The shell of a small cab houses one rat of up to 0.6 kg while it drives. Cameras watch through it. Datum: the shell's long axis, x forward from a point 107 mm behind the shell's front face, y left, z up.

- Inside: a 210 mm body, and 110 mm of headroom above a 120 × 88 mm floor plate that goes in by the rear.
- Rear: closes with a bought 110-400 screw cap.
- Openings for paws and food: at least 80 × 90 mm in front, and 45 × 80 mm in each side around x = 56.
- 2 mm wires cross the openings and are carried by the shell. Four run from side to side at x = 102, z = ±12.5 and ±37.5. Two on each side enter at x = 20 and 88, z = −8 and 29. Any one may carry 5.9 N.
- A 4 mm round connector passes the right wall at x = −2, z = −47.
- Washed daily, and lifted by hand.
- 10 a year.

Ten shells don't justify a mould, and a stock 3.3-litre PET jar already has the right neck. Laid on its side it is 122 wide, 132 high and 244 mm long, clear and without joints to trap dirt. Its bore is 105 mm, so the 88 mm plate passes. The moulded grip recesses serve for lifting.

The workshop only routes and drills. The wall is 0.8 mm, so the jar is packed with foam to stop it fluttering under the cutter.

The front window is 89 × 102 mm. That keeps it on the flat of the base, inside the 12 mm edge radius, which remains as a stiff frame. The side windows are 50 × 91 mm. All corners have a 5 mm radius, so no crack starts from a sharp one.

Wire holes are 2.5 mm for 2 mm wire. Half of 5.9 N on a 2 × 0.8 mm bearing is 1.8 MPa. The lead's hole is 6 mm.

The part in build123d (millimetres):

```python
"""Jar."""

import math
from functools import cache
from build123d import *

JAR_W, JAR_H, JAR_R = 122, 132, 20
JAR_WALL = 0.8
JAR_BASE, BASE_R, BASE_BAND, SHOULDER_BAND = 107, 12, 73, -74
WAIST, WAIST_TOP_R, RAMP = 2, 25, 5
SHOULDER = [(-91, JAR_W, JAR_H, JAR_R), (-99, 120, 129, 22), (-106, 115, 122, 28), (-113, 106, 110, 38), (-118, 92, 92, 40)]  # x, width, height, corner
STATIONS = [(SHOULDER[0][0], 0), (SHOULDER_BAND, 0), (SHOULDER_BAND + RAMP, WAIST), (BASE_BAND - RAMP, WAIST), (BASE_BAND, 0)]  # a band at each end, the waist between them
GRIP_X, GRIP_Y, GRIP_Z, GRIP_FLARE, GRIP_CORNER, GRIP_ROOT, GRIP_RIM = (-49, 30), 46, 21, 35, 10, 5, 4
SEAM_W, SEAM_H, NECK_BEAD_X, NECK_BEAD_D, NECK_BEAD_T = 0.6, 0.2, -119.5, 110, 2
GRIP_RIBS, GRIP_RIB_X, GRIP_RIB_Z, GRIP_RIB_PITCH, GRIP_RIB_R, GRIP_RIB_H = 5, (-37, 11), 29, 6, 3, 1
NECK_D, THREAD_D, THREAD_PITCH, NECK_END = 106.6, 110, 5.08, -136.7  # 110-400 neck finish, five turns to the inch
THREAD_CREST, THREAD_FLANK, THREAD_TURNS, THREAD_START, THREAD_DIP = 1.4, 15, 2, 3.9, 0.35
FRONT_WINDOW, FRONT_WINDOW_Z, WINDOW_CORNER = (89, 102), 0, 5
SIDE_WINDOW_X, SIDE_WINDOW_Z = (31, 81), (-46, 45)
LACE_HOLE = 2.5
BARS = 4
BAR_PITCH = 25
BAR_X = 102
SIDE_BAR_X = (20, 88)
SIDE_BAR_Z = (-8, 29)
BAR_Z = [FRONT_WINDOW_Z + (k - (BARS - 1) / 2) * BAR_PITCH for k in range(BARS)]
SIDE_HOLES = [(x, z) for x in SIDE_BAR_X for z in SIDE_BAR_Z] + [(BAR_X, z) for z in BAR_Z]
LEAD_HOLE, LEAD_HOLE_D = (-2, -47), 6


def across(x):
    """The sketch plane square to x."""
    return Plane.YZ.offset(x)


def grip_recess(inset):
    """The pinch grip in the upper half of the left wall; inset gives the same form on the inside."""
    floor, deep = GRIP_Y - inset, 20
    flare, length = deep * math.tan(math.radians(GRIP_FLARE)), GRIP_X[1] - GRIP_X[0]
    with BuildPart() as recess:
        for y, grow in ((floor, inset / 2), (floor + deep, inset / 2 + flare)):
            with BuildSketch(Plane.XZ.offset(-y)):
                with Locations((sum(GRIP_X) / 2, GRIP_Z + JAR_H / 2)):
                    RectangleRounded(length + 2 * grow, JAR_H + 2 * grow, GRIP_CORNER + grow)
        loft(ruled=True)
        fillet(recess.edges().group_by(Axis.Y)[0], GRIP_ROOT + inset)
    return recess.part


def grip_rib(inset):
    with BuildPart() as rib:
        with BuildSketch(Plane.XZ):
            SlotCenterToCenter(GRIP_RIB_X[1] - GRIP_RIB_X[0], 2 * (GRIP_RIB_R - inset))
            split(bisect_by=Plane.XZ)
        revolve(axis=Axis.X)
    return rib.part


def thread_turn(inner, outer, inner_w, outer_w):
    """One right-hand turn of a trapezoid about z, from z = 0 on +x."""
    with BuildPart() as turn:
        with BuildLine():
            Helix(THREAD_PITCH, THREAD_PITCH, inner)
        with BuildSketch(Plane.XZ):
            Polygon((inner, -inner_w / 2), (outer, -outer_w / 2), (outer, outer_w / 2), (inner, inner_w / 2), align=None)
        sweep(is_frenet=True)
    return turn.part


def thread_width(crest, depth):
    return crest + 2 * depth * math.tan(math.radians(THREAD_FLANK))


MOUTH = Plane((NECK_END, 0, 0), (0, 0, 1), (1, 0, 0))  # the rim of the jar, z pointing into it


@cache
def jar_skin(inset=0, past=0):
    """The jar as one solid, or with inset the room inside it; past lengthens the neck."""
    recess, rib = grip_recess(inset), grip_rib(inset)
    root = NECK_D / 2 - inset - 0.5
    if inset:  # the blown wall dips into the thread
        thread = thread_turn(root, NECK_D / 2 - inset + THREAD_DIP, 3 * THREAD_CREST, THREAD_CREST / 2)
    else:
        thread = thread_turn(root, THREAD_D / 2, thread_width(THREAD_CREST, THREAD_D / 2 - root), THREAD_CREST)
    with BuildPart() as jar:
        for x, waist in [*STATIONS, (JAR_BASE - inset, 0)]:
            with BuildSketch(across(x)) as section:
                with Locations((0, -waist / 2)):
                    Rectangle(JAR_W - 2 * (inset + waist), JAR_H - 2 * inset - waist)
                corners = section.vertices().group_by(Axis.Y)
                fillet(corners[0], JAR_R - inset - waist)
                fillet(section.vertices().group_by(Axis.Y)[-1], (WAIST_TOP_R if waist else JAR_R) - inset)
        loft(ruled=True)
        fillet(jar.edges().group_by(Axis.X)[-1], BASE_R - inset)
        add([recess, recess.mirror(Plane.XZ)], mode=Mode.SUBTRACT)
        fillet([edge for edge in jar.edges().filter_by(lambda e: on_grip_rim(e @ 0.5, inset, recess))], GRIP_RIM - inset)
        with Locations(*[(sum(GRIP_RIB_X) / 2, side * (GRIP_Y + GRIP_RIB_H - GRIP_RIB_R), GRIP_RIB_Z + k * GRIP_RIB_PITCH) for side in (1, -1) for k in range(GRIP_RIBS)]):
            add(rib)
        for k, (x, width, height, corner) in enumerate(SHOULDER):
            with BuildSketch(across(x + inset * k / len(SHOULDER))):
                RectangleRounded(width - 2 * inset, height - 2 * inset, corner - inset)
        loft()
        with BuildSketch(MOUTH.offset(-past)):
            Circle(NECK_D / 2 - inset)
        extrude(amount=SHOULDER[1][0] - NECK_END + past)
        with Locations(*[MOUTH.offset(THREAD_START + k * THREAD_PITCH).location for k in range(THREAD_TURNS)]):
            add(thread)
        with BuildSketch(Plane.XY):  # the bead behind the thread, into which the wall dips likewise
            with Locations((NECK_BEAD_X, root)):
                if inset:
                    Polygon((-NECK_BEAD_T, 0), (NECK_BEAD_T, 0), (0.3, 0.5 + 2 * THREAD_DIP), (-0.3, 0.5 + 2 * THREAD_DIP), align=None)
                else:
                    RectangleRounded(NECK_BEAD_T, NECK_BEAD_D / 2 - root, 0.4, align=(Align.CENTER, Align.MIN))
        revolve(axis=Axis.X)
    return jar.part


def on_grip_rim(point, inset, recess):
    """Whether the point lies both on a grip recess and on the waist's wall."""
    y, z = max(abs(point.Y) - (JAR_W / 2 - WAIST - WAIST_TOP_R), 0), max(point.Z - (JAR_H / 2 - WAIST - WAIST_TOP_R), 0)
    return abs(math.hypot(y, z) - WAIST_TOP_R + inset) < 0.01 and recess.shell().distance_to((point.X, abs(point.Y), point.Z)) < 0.01


skin, room = jar_skin(), jar_skin(JAR_WALL, 1)
with BuildPart() as jar:
    add(skin)
    add(room, mode=Mode.SUBTRACT)
    with BuildSketch(Plane.XZ):  # the mould's seam along the roof
        roof = [(x, JAR_H / 2 - waist) for x, waist in [*STATIONS, (JAR_BASE - BASE_R, 0)]]
        Polygon(*[(x, z - SEAM_H) for x, z in roof], *[(x, z + SEAM_H) for x, z in roof[::-1]], align=None)
    extrude(amount=SEAM_W / 2, both=True)
    with BuildSketch(across(JAR_BASE)):
        with Locations((0, FRONT_WINDOW_Z)):
            RectangleRounded(*FRONT_WINDOW, WINDOW_CORNER)
    extrude(amount=-4, mode=Mode.SUBTRACT)
    with BuildSketch(Plane.XZ):
        with Locations((sum(SIDE_WINDOW_X) / 2, sum(SIDE_WINDOW_Z) / 2)):
            RectangleRounded(SIDE_WINDOW_X[1] - SIDE_WINDOW_X[0], SIDE_WINDOW_Z[1] - SIDE_WINDOW_Z[0], WINDOW_CORNER)
        with Locations(*SIDE_HOLES):
            Circle(LACE_HOLE / 2)
    extrude(amount=JAR_W, both=True, mode=Mode.SUBTRACT)
    with BuildSketch(Plane.XZ):  # for the floor plate's lead, in the right wall
        with Locations(LEAD_HOLE):
            Circle(LEAD_HOLE_D / 2)
    extrude(amount=JAR_W, mode=Mode.SUBTRACT)

result = jar.part
```
